Both ends of a servo motor's rotor need a cover that keeps eight surface magnets from creeping along the shaft and holds loose chips in. The magnets reach from radius 17.65 to 20.75 mm, with poles alternating round the rim, and a thin sleeve of 41.6 mm inside diameter surrounds them. The cover sits on an 18 mm knurled shaft seat against a laminated core that offers, on a radius of 13.5 mm at every 90 degrees, 1.4 mm hollows 0.25 deep at its front end and matching studs at its rear end. At the front a 21 mm shaft collar backs it, and at the rear a bearing stands 1.5 mm behind it; 40,000 a year.

The plate lies across north and south poles at once, so ordinary steel would lead flux straight from one to the next and cost torque. Stainless 304 is practically non-magnetic and stamps well. At 0.5 mm it is stiff enough, because the magnets only need a stop.

One shape serves both ends. Each of its four dimples is a hollow on one face and a stud 0.25 high on the other. At the front the studs enter the core's hollows, and at the rear the plate's hollows take the core's studs. Its own studs then stand 0.25 proud there, well clear of the bearing 1.5 mm away. 

The outside is 41.5 mm. That covers the magnets' full height and leaves 0.05 mm a side for glue in the sleeve.

The model, in build123d:

```python
"""Rotor end plate."""

import math
from build123d import *

PRESS = 0.02  # on diameter
GLUE = 0.05
STATOR_BORE = 43
SHEET = 0.5
DIMPLE_D, DIMPLE_H = 1.4, 0.25
AIR_GAP = 0.5
SLEEVE_T = 0.2
ROTOR_D = STATOR_BORE - 2 * AIR_GAP
CORE_BORE = 18
CORE_DIMPLE_R, CORE_DIMPLES = 13.5, 4
END_PLATE_D = ROTOR_D - 2 * SLEEVE_T - 2 * GLUE
UP = (Align.CENTER, Align.CENTER, Align.MIN)


def polar(radius, angle):
    return radius * math.cos(math.radians(angle)), radius * math.sin(math.radians(angle))


def around(radius, count, first=0):
    return [polar(radius, first + 360 * k / count) for k in range(count)]


ROTOR_DIMPLES = around(CORE_DIMPLE_R, CORE_DIMPLES)


def end_plate_outline():
    with BuildSketch() as outline:
        Circle(END_PLATE_D / 2)
        Circle(CORE_BORE / 2, mode=Mode.SUBTRACT)
    return outline.sketch


outline = end_plate_outline()
dimples = ROTOR_DIMPLES
last = False

with BuildPart() as sheet:  # dimple and hollow are stamped to one size and grip by spring-back, drawn as a press fit
    extrude(outline, SHEET)
    with Locations(*dimples):
        Cylinder(DIMPLE_D / 2, SHEET if last else DIMPLE_H, align=UP, mode=Mode.SUBTRACT)
        if not last:
            with Locations((0, 0, SHEET)):
                Cylinder((DIMPLE_D + PRESS) / 2, DIMPLE_H, align=UP)

result = sheet.part
```
